- Annual need: 200,000. This is the middle section of a mini servo; it holds the motor, position sensor, gear pins and output's lower bearing. V-0 required.
- Datum: middle of its lower face, z up. Other shells, 28 × 13 mm, meet it at z 0 and z 13. Four 1.4 mm screws pass through at (±12.25, ±4.9).
- Upper shell's inside at z 13, to be located by this piece: 25.9 × 11 mm, less screw posts of radius 1.55 mm at the motor's end and 1.4 mm at the other; at the motor's end a recess 6.7 mm wide and 1 mm high runs out to x −13.33.
- Motor, from below, x −6.29: front face z 10.5, Ø12, 10 across flats, 15 long; boss Ø4 × 0.7; pinion Ø2.82 to z 12.45; 2.1 mN m.
- Potentiometer, from below, x 7: top z 10.5, 8 × 9 × 5 mm, shaft 1.5 mm; must not turn.
- Control board, from below: x −0.1 to 12.6, 10.3 mm wide, z 2.5 to 3.3, less two corners cut away round the screws, beyond x 10.4 and y ±3.05. It lies on the lower shell's four posts, 1.2 mm square, at (0.4, ±4.65) and (9.9, ±4.65), which this piece locates.
- Output stem, x 7: Ø3.25, foot z 11.6, 31 N.
- Pin 1.5 mm, x −0.14, foot z 10.95, 30 N; wheel Ø10.59 from z 11.75, hub face z 12.1.
- Pin 1 mm, x −6.64, foot z 13, 10 N; wheel Ø10.64 from z 13.05, hub face z 13.9.

Every gear centre depends on this piece, so one injection moulding in V-0 ABS carries the motor seat, both pin seats and the output bearing. A deck 1.05 mm thick divides it: gears above, motor and sensor below.

The second pin stands almost over the motor pinion. A bridge 0.95 mm thick covers the pinion with 0.25 mm to spare and holds that pin. Raised pads under both gears keep rubbing close to the pins.

Ribs 10.1 mm apart at the deck hold the motor's flats against its torque. The potentiometer snaps past two clips, which bend about 0.35 mm, a strain near 2 % taken once. Four tapered beads bite 0.1 mm a side and stop it turning. Windows in the deck let the mould form the clips' barbs without slides.

The output's boss is open on the side facing the first wheel. It still supports the stem over about 2.8 mm of height and 2.8 mm of width, so 31 N makes about 4 MPa.

CAD program (CadQuery, mm):

```python
"""Middle case. Origin: the middle of the lower seam. The heights among the constants count from 6.3 mm below it."""

import math
import cadquery as cq

LENGTH = 28
WIDTH = 13
DRAFT = 0.5
LOW_SEAM, HIGH_SEAM = 6.3, 19.3
CORNER_R = 0.6
SCREW_X, SCREW_Y = 12.25, 4.9
ROOM_X, ROOM_Y, POST_R, MOTOR_ROOM_R = 12.75, 5.3, 1.7, 6.15  # half sizes at the lower seam, and the corner posts
GEAR_ROOM_X, GEAR_ROOM_Y = 12.95, 5.5  # at the upper seam
MOTOR_END_POST_R, OUTPUT_END_POST_R = 1.55, 1.4
LIP_H, LIP_T, LIP_PLAY, LIP_FROM, LEAD_IN = 0.8, 0.9, 0.03, 3.3, 0.2  # locating lip round the output end of the upper seam
TONGUE_X = -13.3  # its partner at the motor end, set outward into the upper shell's wall to clear the second wheel
INSIDE_R = 0.3
DECK_UNDER, DECK_TOP = 16.8, 17.85
PAD_WALL, DECK_PAD_TOP, HOOD_PAD_TOP = 0.45, 18.35, 20.15  # thrust pads under the first and second gear
HOOD_R, HOOD_UNDER, HOOD_TOP, SHUT_OFF = 3, 19, 19.95, 3  # bridge over the motor pinion
BOSS_D, BOSS_TOP, BOSS_OPEN, SHAFT_HOLE = 5.2, 21, 1.2, 1.7  # lower bearing of the output gear, open toward the first wheel
RIB_T, RIB_SPREAD, MOTOR_RIB_END, STOP_RIB_END, CROSS_WALL_END = 1.25, 2, 7.8, 9.8, 10.9
CORNER_RIB_X, CORNER_RIB_H = -0.15, 0.8
BEAD_R, BEAD_TIP_R, BEAD_L, POT_GRIP = 0.35, 0.2, 4.5, 0.1  # tapered crush beads on the potentiometer's ribs, and their bite a side
HOOK_T, HOOK_W, HOOK_BARB, HOOK_RAMP, WINDOW_W = 1.1, 3, 0.4, 0.9, 1.2  # two clips of the potentiometer
HOOK_FACE, HOOK_PLAY = 2.95, 0.1
WALL = 1
TIP_GAP = 0.25
SEAT_PLAY = 0.1
PUSH_FIT = 0.02
STAGES = [(7, 34, 0.3, 0.35), (13, 52, 0.2, 0.4), (8, 32, 0.325, 0.45), (8, 20, 0.51, 0.39)]  # pinion, wheel, module, shift
CENTRES = [module * (pinion + wheel) / 2 for pinion, wheel, module, shift in STAGES]
OUTPUT_X = 7
CENTRE_X = OUTPUT_X - CENTRES[3]
SECOND_X = CENTRE_X - CENTRES[1]
MOTOR_X = CENTRE_X - CENTRES[0]
PIN_CHAMFER = 0.1
CENTRE_PIN_D = 1.5
CENTRE_PIN_Z = 17.25
SECOND_PIN_D = 1
SECOND_PIN_Z = 19.3
JOURNAL_PLAY = 0.09
STEM_D = 3.25
MOTOR_D = 12
MOTOR_FLATS = 10
MOTOR_BOSS_D = 4
MOTOR_BOSS_H = 0.7
POT_L = 8
POT_W = 9
POT_H = 5
SCREW_CLEAR = 1.5
SCREWS = [(sx * SCREW_X, sy * SCREW_Y) for sx in (-1, 1) for sy in (-1, 1)]
POT_UNDER = DECK_UNDER - POT_H
TONGUE_W = 2 * (SCREW_Y - MOTOR_END_POST_R - LIP_PLAY)  # it fits between the screw posts


def lean(height, angle=DRAFT):
    return height * math.tan(math.radians(angle))


def wheel_tip(k):
    pinion, wheel, module, shift = STAGES[k]
    return module * (wheel / 2 + 1 - shift)


def level(z, x=0, y=0):
    """A level workplane at height z of the case."""
    return cq.Workplane("XY", origin=(x, y, z - LOW_SEAM))


def cone(x, y, z, low_r, high_r, height):
    """An upright cone that stands at height z of the case."""
    return cq.Workplane(obj=cq.Solid.makeCone(low_r, high_r, height, cq.Vector(x, y, z - LOW_SEAM)))


def rounded(length, width, radius):
    return cq.Sketch().rect(length, width).vertices().fillet(radius)


def room(z, height, start, end, half_width, posts):
    """A drafted block from x = start to end, less the screw posts, which widen as it narrows."""
    block = level(z, (start + end) / 2).rect(end - start, 2 * half_width).extrude(height, taper=DRAFT)
    for x, y, r in posts:
        r += lean(abs(height))
        post = (
            level(z + height, x + math.copysign(r, x), y + math.copysign(r, y))
            .placeSketch(rounded(4 * r, 4 * r, r))
            .extrude(-height, taper=DRAFT)
        )
        block = block.cut(post)
    return block


def gear_posts(inset):
    """The four screw posts over the deck."""
    return [(x, y, (MOTOR_END_POST_R if x < 0 else OUTPUT_END_POST_R) + inset) for x, y in SCREWS]


def lower_room():
    """The inside under the deck: round at the motor's end, with two screw posts at the other."""
    height = DECK_UNDER - LOW_SEAM
    posts = [(x, y, POST_R) for x, y in SCREWS if x > 0]
    motor_end = cone(MOTOR_X, 0, LOW_SEAM, MOTOR_ROOM_R, MOTOR_ROOM_R - lean(height), height)
    rest = level(LOW_SEAM, MOTOR_X + LENGTH / 2).rect(LENGTH, WIDTH).extrude(height)
    inside = room(LOW_SEAM, height, -ROOM_X, ROOM_X, ROOM_Y, posts).intersect(motor_end.union(rest))
    return inside.faces(">Z").edges().fillet(INSIDE_R)


def hood_core():
    """The room under the bridge, for the motor's bearing boss and pinion."""
    bore, step = (MOTOR_BOSS_D + PUSH_FIT) / 2, DECK_UNDER + MOTOR_BOSS_H + 0.1
    return (
        cq.Workplane("XZ", origin=(MOTOR_X, 0, -LOW_SEAM))
        .polyline([(0, DECK_UNDER), (bore + LEAD_IN, DECK_UNDER), (bore, DECK_UNDER + LEAD_IN), (bore, step),
                   (bore - lean(HOOD_UNDER - step, SHUT_OFF), HOOD_UNDER), (0, HOOD_UNDER)])
        .close()
        .revolve(360, (0, 0), (0, 1))
    )


def both_sides(body):
    """That body, and its mirror image beyond the output's axis."""
    return body.mirror("YZ", (OUTPUT_X, 0, 0), union=True)


def hook_windows():
    """The openings in the deck through which the mould forms the clips' barbs."""
    high, face = DECK_TOP - POT_UNDER + HOOK_PLAY, HOOK_FACE
    sections = [
        level(z, (start + end) / 2).rect(end - start, width).val()
        for z, start, end, width in ((DECK_TOP, face - lean(high), face + WINDOW_W, HOOK_W + 2 * lean(high, SHUT_OFF)),
                                     (DECK_TOP - high, face, face + WINDOW_W - lean(high, SHUT_OFF), HOOK_W))
    ]
    return both_sides(cq.Workplane(obj=cq.Solid.makeLoft(sections, True)))


case = level(HIGH_SEAM).placeSketch(rounded(LENGTH, WIDTH, CORNER_R)).extrude(LOW_SEAM - HIGH_SEAM, taper=DRAFT)

# lip and tongue for the top case, and the sunken deck, widened round the first and second wheel
lip = room(HIGH_SEAM, LIP_H, LIP_FROM, GEAR_ROOM_X - LIP_PLAY, GEAR_ROOM_Y - LIP_PLAY, gear_posts(LIP_PLAY))
tongue = level(HIGH_SEAM, TONGUE_X + LIP_T / 2).rect(LIP_T, TONGUE_W).extrude(LIP_H, taper=DRAFT)
for part in (lip, tongue):
    case = case.union(part.faces(">Z").edges().chamfer(LEAD_IN))
inset = LIP_PLAY + LIP_T
well = room(HIGH_SEAM + LIP_H, DECK_TOP - HIGH_SEAM - LIP_H, inset - GEAR_ROOM_X, GEAR_ROOM_X - inset,
            GEAR_ROOM_Y - inset, gear_posts(inset))
case = case.cut(well)
for x, k in ((CENTRE_X, 0), (SECOND_X, 1)):
    case = case.cut(level(HIGH_SEAM, x).circle(wheel_tip(k) + TIP_GAP).extrude(DECK_TOP - HIGH_SEAM))

# room for motor, potentiometer and board
case = case.cut(lower_room())

# two ribs on each of the motor's flats, and a rib in each corner that locates board and cover
corner_y = ROOM_Y - CORNER_RIB_H + RIB_T / 2
motor_ribs = (
    level(DECK_UNDER, MOTOR_X)
    .rarray(2 * RIB_SPREAD, MOTOR_FLATS + SEAT_PLAY + WALL, 2, 2)
    .rect(RIB_T, WALL)
    .extrude(MOTOR_RIB_END - DECK_UNDER, taper=DRAFT)
)
corner_ribs = (
    level(DECK_UNDER, CORNER_RIB_X - RIB_T / 2)
    .pushPoints([(0, -corner_y), (0, corner_y)])
    .rect(RIB_T, RIB_T)
    .extrude(MOTOR_RIB_END - DECK_UNDER, taper=DRAFT)
)
case = case.union(motor_ribs).union(corner_ribs)

# cross wall, run into the corner ribs
wall_x = MOTOR_X + MOTOR_D / 2 + SEAT_PLAY
cross_wall = (
    level(DECK_UNDER, wall_x + RIB_T / 2)
    .rect(RIB_T, 2 * ROOM_Y + WALL)
    .extrude(CROSS_WALL_END - DECK_UNDER, taper=DRAFT)
)
wall_ends = (
    level(DECK_UNDER, wall_x)
    .pushPoints([(0, -corner_y), (0, corner_y)])
    .rect(RIB_T, RIB_T)
    .extrude(CROSS_WALL_END - DECK_UNDER, taper=DRAFT)
)
case = case.union(cross_wall.union(wall_ends))

# ribs with crush beads that grip the potentiometer against turning; their ends stop the board
stop_ribs = (
    level(DECK_UNDER, OUTPUT_X)
    .rarray(2 * RIB_SPREAD, POT_W + 2 * SEAT_PLAY + WALL, 2, 2)
    .rect(RIB_T, WALL)
    .extrude(STOP_RIB_END - DECK_UNDER, taper=DRAFT)
)
case = case.union(stop_ribs)
bead_y = POT_W / 2 + BEAD_R - POT_GRIP
for x in (OUTPUT_X - RIB_SPREAD, OUTPUT_X + RIB_SPREAD):
    for y in (-bead_y, bead_y):
        case = case.union(cone(x, y, DECK_UNDER - BEAD_L, BEAD_TIP_R, BEAD_R, BEAD_L))

# a clip under each end of the potentiometer; its sides lean as the mould's shut-off does
face, root, catch = HOOK_FACE, DECK_UNDER - LOW_SEAM, POT_UNDER - HOOK_PLAY - LOW_SEAM
hook = (
    cq.Workplane("XZ")
    .polyline([(face - HOOK_T - lean(POT_H + HOOK_RAMP), root), (face - HOOK_T, catch - HOOK_RAMP), (face - 0.15, catch - HOOK_RAMP),
               (face + HOOK_BARB, catch - 0.15), (face + HOOK_BARB, root)])
    .close()
    .extrude(HOOK_W, both=True)
)
hook_sides = (
    level(DECK_UNDER, face)
    .rect(POT_L, HOOK_W + 2 * lean(root - catch, SHUT_OFF))
    .extrude(-2 * POT_H, taper=SHUT_OFF)
)
case = case.union(both_sides(hook.intersect(hook_sides))).cut(hook_windows())

# bridge over the motor pinion, cut back round the first wheel
height = HOOD_TOP - DECK_TOP
wheel_r = wheel_tip(0) + TIP_GAP
hood = cone(MOTOR_X, 0, DECK_TOP, HOOD_R, HOOD_R - lean(height), height).cut(
    cone(CENTRE_X, 0, DECK_TOP, wheel_r, wheel_r + lean(height), height)
)
case = case.union(hood).cut(hood_core())

# thrust pads with the pins' seats
for x, pin, wall, foot, top, seat in ((CENTRE_X, CENTRE_PIN_D, WALL, DECK_TOP, DECK_PAD_TOP, CENTRE_PIN_Z),
                                      (SECOND_X, SECOND_PIN_D, PAD_WALL, HOOD_TOP, HOOD_PAD_TOP, SECOND_PIN_Z)):
    bore = (pin + PUSH_FIT) / 2
    case = (
        case.union(level(top, x).circle(pin / 2 + wall).extrude(foot - top))
        .cut(level(top, x).circle(bore).extrude(seat - top))
        .cut(cone(x, 0, top - 2 * PIN_CHAMFER, bore - PIN_CHAMFER, bore + PIN_CHAMFER, 2 * PIN_CHAMFER))
    )

# lower bearing of the output gear; its floor takes the thrust, and the potentiometer's shaft passes freely
height = BOSS_TOP - DECK_TOP
boss = cone(OUTPUT_X, 0, DECK_TOP, BOSS_D / 2, BOSS_D / 2 - lean(height), height).intersect(
    level(DECK_TOP, OUTPUT_X - BOSS_OPEN + BOSS_D).rect(2 * BOSS_D, 2 * BOSS_D).extrude(height, taper=DRAFT)
)
bore = (STEM_D + JOURNAL_PLAY) / 2
case = (
    case.union(boss)
    .cut(level(BOSS_TOP, OUTPUT_X).circle(bore).extrude(-height))
    .cut(cone(OUTPUT_X, 0, BOSS_TOP - 2 * LEAD_IN, bore - LEAD_IN, bore + LEAD_IN, 2 * LEAD_IN))
    .cut(level(DECK_UNDER, OUTPUT_X).circle(SHAFT_HOLE / 2).extrude(DECK_TOP - DECK_UNDER))
    .cut(cone(OUTPUT_X, 0, DECK_UNDER, SHAFT_HOLE / 2 + LEAD_IN, SHAFT_HOLE / 2 - LEAD_IN, 2 * LEAD_IN))
)

height = HIGH_SEAM - LOW_SEAM
for x, y in SCREWS:
    case = case.cut(cone(x, y, LOW_SEAM, SCREW_CLEAR / 2, SCREW_CLEAR / 2 + lean(height), height))

result = case
```
